The black front panel of a guide robot, framing screen, speaker and cameras. Heights are from the floor, sideways sizes from the middle, seen from the front.

- Body shell: a recessed face, 8 mm behind the panel's front. It leans back 4° above 550 mm and sweeps forward at 218 mm radius below, 210 mm at the panel's front. The panel continues the shell's outline. Behind the panel the face is open: 250 mm wide from 478 mm up, 344 mm from 497, 368 mm from 578, 248 mm from 1234, and 168 mm from 1276 to 1314.
- Screws come from inside the shell, 2.9 mm thread-forming, 6 mm long beyond its face, at (±150, 484), (±181, 566), (±168, 1246).
- Screen: glass 10.4 mm behind the panel's front, active area 336 × 598 mm, centre at 900. A foam frame on the glass, 2 mm thick and 342 × 602 mm inside, meets the panel's back.
- Speaker: 52 mm square, centre at 530, 27 mm behind the front, facing 40° upward.
- Camera unit: 124 mm wide, from 1255 to 1310, screwed on at (±73, 1292).
- Round camera: 21 mm, at (−107, 1259). Microphones at (±32, 1243).
- No visible screws; wiped daily; air for the screen.
- 300 a year.

The panel needs bosses, a recess and a clean face in one large piece, which calls for moulding: PC-ABS with 3 mm walls. Four gates lie inside the screen's window and are routed out afterwards, so no gate mark shows.

The window is 340 × 600 mm, 2 mm and 1 mm clear of the active area. A bevel starts at 354 × 654 mm and sinks 6 mm, which brings the window's back edge to 1.4 mm from the glass and squeezes the foam by 0.6 mm.

Below the screen a groove, 332 mm wide and 513 to 546 mm up, has a face sloped at 40°, parallel to the speaker. Six narrow slots let the sound out towards a standing visitor, and six wider ones let air in.

Six 6 mm bosses on the back take the shell's screws, and two more the camera unit's. The round camera sits in a 21 mm hole; each microphone hears through 2 mm.

CAD program (CadQuery, mm):

```python
"""Front surround."""

import math
import cadquery as cq

WALL = 3
BASE_HALF, BASE_CORNER_R, BASE_CROWN_R = 250, 180, 900
PARTING_DRAFT = 1  # the flanks meet at a slight ridge
BASE_TAPER = 22
BODY_ROWS = [(320, 227, 227, 1), (380, 227, 224, 0.85), (440, 227, 219, 0.52), (550, 226, 209, 0.2), (700, 224, 199, 0.1),
             (900, 219, 190, 0.05), (1100, 213, 184, 0.05), (1200, 210, 178, 0.08), (1240, 208, 166, 0.2), (1260, 205, 152, 0.32),
             (1280, 198, 132, 0.48), (1300, 186, 108, 0.68), (1320, 164, 79, 0.95), (1330, 143, 60, 1), (1338, 106, 37, 1), (1342.5, 40, 11, 1)]
FACE_X, FACE_Z, LEAN, SWEEP_R, RIM = 119, 550, 4, 210, 8
SCREEN_Z, WINDOW_W, WINDOW_H, WINDOW_R = 900, 340, 600, 17
BEVEL_W, BEVEL_H, BEVEL_R, BEVEL_DEEP = 354, 654, 25, 6
GROOVE_HALF, GROOVE_Z, GROOVE_TOP, GROOVE_SLOPE = 166, 513, 546, 40
GRILLE_W, GRILLE_ZS, VENT_YS, VENT_L = 50, (520, 524, 528, 532, 536, 540), (-124, -92, -60, 60, 92, 124), 27
GRILLE_FRAME = [(27, 516.5, 9), (30, 543, 1)]
PANEL_SCREWS = [(s * y, z) for s in (-1, 1) for y, z in ((150, 484), (181, 566), (168, 1246))]
CAMERA_HALF = 62
CAMERA_Z = 1255
CAMERA_TOP = 1310
LENS_Y, LENS_Z, LENS_D, MIC_Y, MIC_Z = -107, 1259, 21, 32, 1243
CAMERA_EAR_X, CAMERA_EAR_Y, CAMERA_EAR_Z = 56, 73, 1292


def rod(at, d, length, draft):
    """A round rod from a point along X; with draft it widens on its way."""
    return cq.Solid.makeCone(d / 2, d / 2 + length * tan(draft), length, cq.Vector(*at), cq.Vector(1, 0, 0))


def outline(right):
    """A symmetric polygon from its right half; a third number in a point is that corner's radius."""
    points = [*right, *[(-p[0], *p[1:]) for p in reversed(right)]]
    sketch = cq.Sketch().polygon([p[:2] for p in [*points, points[0]]])
    for p in points:
        if len(p) > 2:
            sketch = sketch.reset().vertices(cq.selectors.NearestToPointSelector((p[0], p[1], 0))).fillet(p[2])
    return sketch.reset()


def pane(w, h, r):
    """A rectangle with round corners."""
    return cq.Sketch().rect(w, h).vertices().fillet(r).reset()


def blend(plane, *sections):
    """A ruled loft through (offset, outline) pairs."""
    placed = [sketch.moved(cq.Location(cq.Vector(0, 0, at))) for at, sketch in sections]
    return cq.Workplane(plane).placeSketch(*placed).loft(ruled=True)


def sin(degrees):
    return math.sin(math.radians(degrees))


def cos(degrees):
    return math.cos(math.radians(degrees))


def tan(degrees):
    return math.tan(math.radians(degrees))


NOSE_CENTRE = cq.Vector(BASE_HALF - BASE_CROWN_R, 0)
FLANK_CENTRE = cq.Vector(-BASE_CROWN_R * sin(PARTING_DRAFT), BASE_HALF - BASE_CROWN_R * cos(PARTING_DRAFT))
CHORD = FLANK_CENTRE - NOSE_CENTRE
CORNER_CENTRE = (NOSE_CENTRE + CHORD * 0.5
                 + cq.Vector(0, 0, 1).cross(CHORD.normalized()) * math.sqrt((BASE_CROWN_R - BASE_CORNER_R) ** 2 - CHORD.Length ** 2 / 4))
CORNER_FROM, CORNER_TO = ((CORNER_CENTRE - centre).normalized() for centre in (NOSE_CENTRE, FLANK_CENTRE))
FACE = cq.Plane(origin=(FACE_X, 0, FACE_Z), xDir=(0, 1, 0), normal=(cos(LEAN), 0, sin(LEAN)))
SWEEP_CENTRE = FACE.origin + FACE.zDir * SWEEP_R


def base_plan(inset):
    """Half of the base's outline: a crowned flank, a corner, the crowned nose, a corner and a flank."""
    corner, crown = BASE_CORNER_R - inset, BASE_CROWN_R - inset
    seam = cq.Vector(0, FLANK_CENTRE.y + math.sqrt(crown ** 2 - FLANK_CENTRE.x ** 2))
    half = [seam, FLANK_CENTRE + (CORNER_TO + (seam - FLANK_CENTRE) * (1 / crown)).normalized() * crown,
            *(CORNER_CENTRE + way.normalized() * corner for way in (CORNER_TO, CORNER_TO + CORNER_FROM, CORNER_FROM))]
    points = half + [cq.Vector(BASE_HALF - inset, 0)] + [cq.Vector(p.x, -p.y) for p in reversed(half)]
    return cq.Wire.assembleEdges([cq.Edge.makeThreePointArc(*points[k:k + 3]) for k in range(0, 10, 2)])


def on_face(y, z, deep=0):
    """The plane of the black panel at y and z."""
    origin = FACE.toWorldCoords((y, (z - FACE_Z) / cos(LEAN), -deep))
    return cq.Plane(origin=origin, xDir=(0, 1, 0), normal=FACE.zDir)


def face_x(z, deep=0):
    if z >= FACE_Z:
        return FACE_X - (z - FACE_Z) * tan(LEAN) - deep / cos(LEAN)
    return SWEEP_CENTRE.x - math.sqrt((SWEEP_R + deep) ** 2 - (SWEEP_CENTRE.z - z) ** 2)


def even(rows, count):
    """Rows at even steps, on curves that pass through the given ones and never overshoot them."""
    steps = [math.dist(a[:2], b[:2]) for a, b in zip(rows, rows[1:])]
    rates = [[(v - u) / h for u, v in zip(a, b)] for a, b, h in zip(rows, rows[1:], steps)]
    slopes = [rates[0], *([2 * p * q / (p + q) if p * q > 0 else 0 for p, q in zip(a, b)] for a, b in zip(rates, rates[1:])), rates[-1]]
    for i in range(count):
        s, k = i * sum(steps) / (count - 1), 0
        while k < len(steps) - 1 and s > steps[k]:
            s, k = s - steps[k], k + 1
        t, h = s / steps[k], steps[k]
        yield [(1 + 2 * t) * (1 - t) ** 2 * a + t * (1 - t) ** 2 * h * p + t * t * (3 - 2 * t) * b + t * t * (t - 1) * h * q
               for a, b, p, q in zip(rows[k], rows[k + 1], slopes[k], slopes[k + 1])]


def body_section(z, wide, deep, full, inset):
    """Half of the body's outline at one height, between the base's shape and an ellipse."""
    shoulder, crown, foot = BODY_ROWS[7], BODY_ROWS[-1], BASE_HALF - BASE_TAPER
    z -= inset * max(z - shoulder[0], 0) / (crown[0] - shoulder[0])
    wide, deep = wide - inset * min(wide / shoulder[1], 1), deep - inset * min(deep / shoulder[2], 1)
    rim = base_plan(BASE_TAPER)
    points = []
    for p in sorted((rim.positionAt(k / 16) * (1 / foot) for k in range(17)), key=lambda p: p.y):
        oval = p.normalized()
        p = p * full + cq.Vector(oval.x, oval.y * (1 - oval.x * tan(2 * PARTING_DRAFT))) * (1 - full)
        points.append(cq.Vector(max(p.x, 0) * deep, p.y * wide, z))
    pace, lean = deep * (math.pi + 0.2 * full) / 16, wide * tan((2.5 - full) * PARTING_DRAFT) * math.pi / 16
    curve = cq.Edge.makeSpline(points, tangents=[cq.Vector(pace, lean), cq.Vector(-pace, lean)],
                               parameters=list(range(17)), scale=False)
    return cq.Wire.assembleEdges([curve, cq.Edge.makeLine(points[-1], points[0])])


def body_skin(inset=0):
    return cq.Workplane(obj=cq.Solid.makeLoft([body_section(*row, inset) for row in even(BODY_ROWS, 38)]))


def behind_face(deep=0):
    """All that lies deeper than this behind the black panel's leaning, swept face."""
    sweep = [(SWEEP_CENTRE.x - (SWEEP_R + deep) * cos(a), SWEEP_CENTRE.z - (SWEEP_R + deep) * sin(a)) for a in (LEAN, 40, 75)]
    return (
        cq.Workplane("XZ")
        .moveTo(*sweep[0])
        .threePointArc(sweep[1], sweep[2])
        .lineTo(sweep[2][0], 250)
        .lineTo(-80, 250)
        .lineTo(-80, 1420)
        .lineTo(face_x(1420, deep), 1420)
        .close()
        .extrude(300, both=True)
    )


def screw_boss(x, y, z, d, room, length=40):
    return cq.Workplane(obj=rod((x, y, z), d, length, 0.75)).intersect(room)


def pilot(x, y, z, d, deep):
    """A cored hole, d across at half its depth."""
    return cq.Workplane(obj=rod((x, y, z), d + deep * tan(0.6), deep, -0.6))


def panel_seat(z):
    """Where the head of a panel screw bears."""
    return face_x(z, RIM) - 7.1


def groove_room(grow=0):
    """The recess under a screen: a sloping guide face with vents, and a roof."""
    lip = face_x(GROOVE_Z) - grow / cos(GROOVE_SLOPE)
    slope = [(lip - (z - GROOVE_Z) * tan(GROOVE_SLOPE), z) for z in (490, 560)]
    mouths = [(x, outline([(GROOVE_HALF - 2 + g, GROOVE_Z - 1 - g, 22 + g), (GROOVE_HALF + g, GROOVE_TOP + g, 3 + g)]))
              for x, g in ((80, grow - 1), (140, grow + 0.5))]
    guide = cq.Workplane("XZ").polyline([*slope, (160, 560), (160, 490)]).close().extrude(200, both=True)
    return blend("YZ", *mouths).intersect(guide)


def bevel_room(deep=0):
    """The dished border of a screen."""
    grow = deep * 0.8
    mouth = pane(BEVEL_W + grow, BEVEL_H + grow, BEVEL_R)
    return blend(on_face(0, SCREEN_Z, deep), (0, mouth), (-BEVEL_DEEP, pane(WINDOW_W + 3 * deep, WINDOW_H + 3 * deep, WINDOW_R)))


grille_frame = cq.Workplane("YZ", origin=(80, 0, 0)).placeSketch(outline(GRILLE_FRAME)).extrude(50)
window = cq.Workplane(on_face(0, SCREEN_Z, 20)).placeSketch(pane(WINDOW_W, WINDOW_H, WINDOW_R)).extrude(20)
vents = cq.Workplane("YZ", origin=(80, 0, 0)).pushPoints([(y, GROOVE_TOP - 4) for y in VENT_YS]).slot2D(VENT_L, 4).extrude(50)

panel = (
    body_skin()
    .intersect(behind_face())
    .cut(behind_face(RIM))
    .cut(body_skin(WALL).intersect(behind_face(WALL)))
    .union(groove_room(WALL).intersect(behind_face(1)))
    .union(bevel_room(WALL))
    .cut(groove_room())
    .cut(bevel_room())
    .cut(groove_room(0.6).intersect(grille_frame))
    .cut(window)
    .cut(vents)
)
for z in GRILLE_ZS:
    slot = cq.Workplane("YZ", origin=(80, 0, 0)).pushPoints([(0, z)]).slot2D(GRILLE_W - max(528 - z, 0), 1.8).extrude(50)
    panel = panel.cut(slot)
for y, z in PANEL_SCREWS:
    panel = panel.union(screw_boss(panel_seat(z), y, z, 6, behind_face(WALL / 2), 18).cut(behind_face(RIM)))
    panel = panel.cut(pilot(panel_seat(z), y, z, 2.4, 13.6))

camera_outline = outline([(CAMERA_HALF - 6 + 0.3, CAMERA_Z - 0.3, 10), (CAMERA_HALF + 0.3, 1281), (CAMERA_HALF + 0.3, CAMERA_TOP + 0.3, 4)])
panel = panel.cut(cq.Workplane("YZ", origin=(50, 0, 0)).placeSketch(camera_outline).extrude(30))
panel = panel.cut(cq.Workplane(on_face(LENS_Y, LENS_Z, 5)).circle(LENS_D / 2).extrude(6))
for side in (-1, 1):
    panel = panel.cut(cq.Workplane(on_face(side * MIC_Y, MIC_Z, 5)).circle(1).extrude(6))
    panel = panel.union(screw_boss(CAMERA_EAR_X, side * CAMERA_EAR_Y, CAMERA_EAR_Z, 6, behind_face(WALL / 2)))
    panel = panel.cut(pilot(CAMERA_EAR_X, side * CAMERA_EAR_Y, CAMERA_EAR_Z, 2.3, 8.5))

result = panel
```
